Your part is the large hollow gear that turns the first joint of a robot's wrist. Take the rear face of the joint's crossed roller bearing as zero and measure to the rear.

The gear sits on a steel hub of 124.05 mm outside and 116 mm inside (110 mm over its last 5.5 mm), which reaches to 26 mm. A 5 x 5 x 10 key has its middle at 19 mm. The pinion has 20 teeth of module 1.5 at 20°; its teeth lie from 12 to 26 mm, and its axis is 87 mm from the gear's. The bearing's inner ring is 130 mm in bore and 139.6 mm outside. It needs something to hold it from the rear that doesn't touch the outer ring.

Another gear begins at 28 mm, and the greased chamber has a bore of 151 mm. The peak torque is 100 Nm, reversing. 150 a year.

With 87 mm between the axes and module 1.5, the gear has 2 × 87 / 1.5 - 20 = 96 teeth. Its tip is 147 mm across, 2 mm clear of the chamber all round. The teeth are 14 mm wide and end 2 mm before the next gear.

A plain ring would leave 12 mm between teeth and bearing. The gear therefore has a hub that fills this length and holds the bearing's inner ring. At 138 mm the hub stays within that ring, and also below the 140 mm root circle, so the hob runs out over it.

The tooth force is 100 / 0.072 = 1.39 kN, or about 150 MPa at the root. 16MnCr5 is turned, hobbed, case-hardened and ground.

The bore is 124 mm and grips over 26 mm. The press of 0.05 mm gives about 3.5 MPa on the thin hub, which at a friction of 0.12 holds some 260 Nm. The keyway leaves 4.7 mm of wall.

The part in build123d (millimetres):

```python
"""Axis 4 gear, for the wrist's first joint. z = 0 is its rear face, 26 mm behind the bearing, and z points forward to the bearing."""

import math
from collections import namedtuple
from build123d import *

LEAD_IN = 0.5
GEAR_PLAY = 0.02
GEAR_W = 14
NOSE_TO = 1208
WRIST_MODULE = 1.5
Train = namedtuple("Train", "angle pinion gear z bore")
TRAINS = {4: Train(137, 20, 96, 1182, 124), 5: Train(223, 25, 91, 1166, 96), 6: Train(180, 30, 86, 1150, 62)}
GEAR_KEYS = {4: (5, 10), 5: (5, 10), 6: (4, 10)}


def polar(r, angle):
    return r * math.cos(math.radians(angle)), r * math.sin(math.radians(angle))


def corners(points):
    """A closed outline as (start, middle of an arc or None, end). A third number chamfers its corner, or rounds it if negative."""
    turns = []
    for before, at, after in zip([points[-1], *points], points, [*points[1:], points[0]]):
        p, size = Vector(*at[:2]), at[2] if len(at) > 2 else 0
        u, v = (Vector(*before[:2]) - p).normalized(), (Vector(*after[:2]) - p).normalized()
        half = math.radians(u.get_angle(v)) / 2
        back = size if size >= 0 else -size / math.tan(half)
        middle = p + (u + v).normalized() * (size - size / math.sin(half)) if size < 0 else None
        turns.append((p + u * back, middle, p + v * back))
    steps = [s for turn, following in zip(turns, [*turns[1:], turns[0]]) for s in (turn, (turn[2], None, following[0]))]
    return [s for s in steps if (s[0] - s[2]).length > 1e-6]


def outline(points, plane=Plane.XY):
    return plane * Face(Wire([Edge.make_three_point_arc(a, m, b) if m else Edge.make_line(a, b) for a, m, b in corners(points)]))


def section(points):
    """The half section (radius, z) of a turned piece."""
    return outline(points, Plane.XZ)


def cut(tool, places=(Pos(),)):
    with Locations(*places):
        add(tool, mode=Mode.SUBTRACT)


def slab(face, z0, z1, taper=0):
    with BuildPart() as part:
        extrude(Pos(0, 0, z0) * face, z1 - z0, dir=(0, 0, 1), taper=taper)
    return part.part


def oblong(w, h, r=0):
    return outline([(x * w / 2, y * h / 2, -r) for x, y in ((1, -1), (1, 1), (-1, 1), (-1, -1))])


def tooth_half_angle(module, teeth, r, play):
    """Half of an involute tooth's angular width at radius r, in radians."""
    base, involute = module * teeth / 2 * math.cos(math.radians(20)), lambda a: math.tan(a) - a
    return (math.pi / 2 - play / module) / teeth + involute(math.radians(20)) - involute(math.acos(min(base / r, 1)))


def spur_outline(module, teeth):
    pitch = module * teeth / 2
    root, tip = pitch - 1.25 * module, pitch + module
    low = max(pitch * math.cos(math.radians(20)), root)
    edges = []
    for k in range(teeth):
        at = lambda r, side, n=k: Vector(*polar(r, 360 * n / teeth + side * math.degrees(tooth_half_angle(module, teeth, r, GEAR_PLAY * module))))
        for side in (-1, 1):
            edges.append(Edge.make_three_point_arc(at(low, side), at((low + tip) / 2, side), at(tip, side)))
            edges += [Edge.make_line(at(root, side), at(low, side))] if low > root else []
        edges.append(Edge.make_three_point_arc(at(tip, -1), at(tip, 0), at(tip, 1)))
        edges.append(Edge.make_three_point_arc(at(root, 1), at(root, 0, k + 0.5), at(root, -1, k + 1)))
    return Face(Wire(edges))


def key_depths(width):
    """Keyway depths in shaft and hub, DIN 6885."""
    return {2: (1.2, 1), 4: (2.5, 1.8), 5: (3, 2.3), 6: (3.5, 2.8)}[width]


def hub_keyway(bore_d, width, z0, z1):
    reach = bore_d / 2 + key_depths(width)[1]
    cut(slab(oblong(reach, width), z0, z1), [Pos(reach / 2, 0, 0)])


def disc(r):
    return Face(Wire.make_circle(r))


def gear_r(module, teeth):
    return module * (teeth / 2 + 1)


def hollow_gear_section(axis):
    train = TRAINS[axis]
    tip = gear_r(WRIST_MODULE, train.gear)
    hub = [(69, GEAR_W), (69, NOSE_TO - train.z, LEAD_IN), (train.bore / 2, NOSE_TO - train.z, LEAD_IN)] if axis == 4 else [(train.bore / 2, GEAR_W, LEAD_IN)]
    return [(train.bore / 2, 0, LEAD_IN), (tip, 0), (tip, GEAR_W), *hub]


def cut_teeth(module, teeth, z0, z1):
    cut(slab(disc(gear_r(module, teeth) + 1) - spur_outline(module, teeth), z0, z1))


axis = 4

with BuildPart() as gear:
    revolve(section(hollow_gear_section(axis)), Axis.Z)
    cut_teeth(WRIST_MODULE, TRAINS[axis].gear, 0, GEAR_W)
    hub_keyway(TRAINS[axis].bore, GEAR_KEYS[axis][0], -1, 2 * GEAR_W)

result = gear.part
```
